Design the front skin of a small operating panel: the user reads red digits through it and presses four switches under it. Oily fingers and dust must not get behind it.

Datum: the centre of the recess floor that it is stuck to, x right, z up. The recess is 60.4 x 34 with 1.7 mm corners; its sides are at least 1.3 deep. Behind the digits and keys, a field of 43 x 26.8 centred at z = -1.6 is sunk by another 0.3. The adhesive is 0.1 thick. The digits cover 37.4 x 14, centred at z = 2.9, and a red filter is bonded behind this part over them.

The switch plungers are 3.5 in diameter, in a row at z = -10.7, 10.2 apart and centred. Their tips stand 0.4 above the floor and travel 0.25. They must not be pressed at rest. The user should find each key by touch. 20,000 a year.

A single polyester membrane covers everything, so there are no gaps round the keys. Polyester stands oil and repeated flexing. Warm foil, 0.3 mm thick, is embossed over a plate, and a die in line trims the outline and the window.

The sheet is 60 × 33.6 mm with 1.5 mm corners, 0.2 short of the recess on each side. The window is 38.2 × 14.7, about 0.4 clear of the digits all round; the filter closes it from behind.

Each key is a low oval, 8.2 × 5.4 on top and raised by 0.45, which a finger can feel. The height also makes room for the plunger. The foil's back lies 0.1 above the floor, so the hollow's roof is at 0.55 and the tip at 0.4: 0.15 mm stays free at rest. A press moves the foil by 0.4 in all. The 45° flanks leave 1.1 mm of flat foil between neighbouring keys.

The model, in build123d:

```python
"""Overlay. One membrane over the four switches; the red filter closes its window from behind.

x runs right, y up (the brief's z) and z out to the user. The origin is the middle of the foil's back, 0.1 in front of the recess floor.
PANEL_Z (the recess's centre), DIGIT_Z and KEY_ROW_Z are heights above the foot of the device; only their differences count here.
"""

from build123d import *

PANEL_Z = 154.3
OVERLAY_SIZE = (60, 33.6)
OVERLAY_R = 1.5
OVERLAY_T = 0.3
DIGIT_Z = 157.2
WINDOW_SIZE = (38.2, 14.7)
WINDOW_R = 0.5
KEY_ROW_Z = 143.6
KEY_PITCH = 10.2
KEY_SIZE = (8.2, 5.4)
KEY_RISE = 0.45
KEY_XS = [(k - 1.5) * KEY_PITCH for k in range(4)]


def key_pillows(z):
    """The four oval keys that are embossed in the overlay, standing on z."""
    with BuildPart() as pillows:
        with BuildSketch(Plane.XY.offset(z + KEY_RISE)):
            with Locations([(x, KEY_ROW_Z - PANEL_Z) for x in KEY_XS]):
                SlotOverall(*KEY_SIZE)
        extrude(amount=-KEY_RISE, taper=-45)
    return pillows.part


with BuildPart() as overlay:
    with BuildSketch():
        RectangleRounded(*OVERLAY_SIZE, OVERLAY_R)
        with Locations((0, DIGIT_Z - PANEL_Z)):
            RectangleRounded(*WINDOW_SIZE, WINDOW_R, mode=Mode.SUBTRACT)
    extrude(amount=OVERLAY_T)
    add(key_pillows(OVERLAY_T))
    add(key_pillows(0), mode=Mode.SUBTRACT)

result = overlay.part
```
